Hands and stray parts brush against the four metal links of a robot gripper's fingers, and each link needs a soft face there; that makes 6,000 a year. The links are 13.8 mm wide and flat from 6.2 to 33 mm along their length, measured from the pivot, where a fork begins. On two of them, a plastic nose lies flush in a window 7.5 mm wide from 15 to 31 mm, and its edge should be hidden. The other two face each other when the gripper is shut, 8.1 mm apart at 6.2 mm from their pivots and each leaning outward by 5°, and oily workpieces are usual.

A flat soft face of constant thickness can be cut straight from sheet. NBR withstands the oil, and a steel-rule die cuts it in one stroke.

The same piece serves all four links. It is 21 × 11 mm and lies from 11 to 32 mm along the link, so it ends 1 mm before the fork. On the links with a window it overlaps the opening by 1.75 mm at each side, 4 mm at one end and 1 mm at the other, and hides the seam. It is bonded to the link.

It stays 1.4 mm inside the link's edges, where a passing part could otherwise peel it. The corners are rounded to 1 mm for the same reason. At 1 mm thick, two covers leave 6.9 mm between the facing links when the gripper is shut.

The model, in CadQuery:

```python
"""Link cover. Stuck on the back of each outer link and the face of each inner one; x runs along the link."""

import cadquery as cq

LINK_COVER = (11, 32, 11, 1)  # from, to, wide, thick

start, end, wide, thick = LINK_COVER
result = (
    cq.Workplane("XY", origin=((start + end) / 2, 0, 0))
    .rect(end - start, wide)
    .extrude(thick)
    .edges("|Z")
    .fillet(1)
)
```
